- **Job:** collect the current of two solar cell strings inside a glass laminate and bring it to a terminal behind the glass.
- **Datum:** lead hole axis, in the cells' mid-plane; x along the strip between the strings, z to the rear.
- **Wires:** sixteen of 0.25 mm from each side, x = 6.4 to 177.1, ending 0.2 mm short of the strip's centreline. Their rear faces lie at z = -0.07.
- **Room:** cells begin at y = ±6.5. Panes lie at z = ±0.5, the rear one with 0.03 mm of enamel; film must cover all metal. The glass ends at x = 197; stay 12.5 mm inside it.
- **Lead hole:** 10 mm, shared with another conductor whose near face is at x = -1.8. Keep 3 mm from it.
- **Terminal:** top at z = 8.5, solderable from x = 3.2. A diode stands beyond 4.3 mm off the centreline. Rear pane and terminal box are lowered over this part before soldering.
- **Duty:** 13.5 A, at worst 18 A; -40 to +85 °C for 30 years.
- **Quantity:** 2,000,000 a year.

Thickness is the tight dimension here, because wire and conductor share 1 mm between the panes. A 0.4 mm strip with a 0.25 mm wire on its front face stacks to 0.65 mm, and leaves 0.14 mm of film to the enamel and 0.18 mm to the front pane.

The section is made up in width. At 6 mm the strip gives each wire a 2.8 mm solder lap and stays 3.5 mm from the cells. Its resistance over 178 mm is about 1.3 mΩ, so even with 13.5 A along the whole length it would lose only 0.24 W.

It is tinned copper strip, cut and bent. The flat run ends at x = 180, 2.8 mm past the last wire. The tail rises at x = 2, which keeps it 3.6 mm from the other conductor. It is supplied upright, so that pane and box pass over it, and is then folded to lie 7.8 mm along the terminal. Both bends have a 0.6 mm inside radius, 1.5 times the thickness.

The model, in build123d:

```python
"""Outer ribbon."""

from build123d import *

GLASS_T, FILM_T = 2, 0.5
GLASS_FACE = FILM_T + GLASS_T
CELL_T = 0.14
RIBBON_W = 6
RIBBON_T = 0.4
RIBBON_R = 0.8
RIBBON_REACH = 180
TAIL_X = 2
TAIL_FOLD = 9
RIBBON_Z = (RIBBON_T - CELL_T) / 2  # all wires end on the ribbons' front faces
BED_T = 0.8
BOX_Z = GLASS_FACE + BED_T
SEAT_Z = 4.4
TERMINAL_T = 0.8
TERMINAL_TOP = SEAT_Z + TERMINAL_T
FOLD_Z = BOX_Z + TERMINAL_TOP + RIBBON_T / 2


def tail(hole_x, side, folded):
    """Path of (x, z) from a ribbon's tip on its terminal down through the lead hole."""
    x = hole_x + side * TAIL_X
    tip = [(x + side * TAIL_FOLD, FOLD_Z), (x, FOLD_Z)] if folded else [(x, FOLD_Z + TAIL_FOLD - RIBBON_R / 2)]
    return tip + [(x, RIBBON_Z)]


def outer_path(folded):
    return tail(0, 1, folded) + [(RIBBON_REACH, RIBBON_Z)]


folded = True
path = outer_path(folded)

with BuildPart() as strip:
    with BuildLine(Plane.XZ) as middle:
        FilletPolyline(*path, radius=RIBBON_R)
    with BuildSketch(Plane(middle.wire() @ 0, x_dir=(0, 1, 0), z_dir=middle.wire() % 0)):
        Rectangle(RIBBON_W, RIBBON_T)
    sweep()

result = strip.part
```
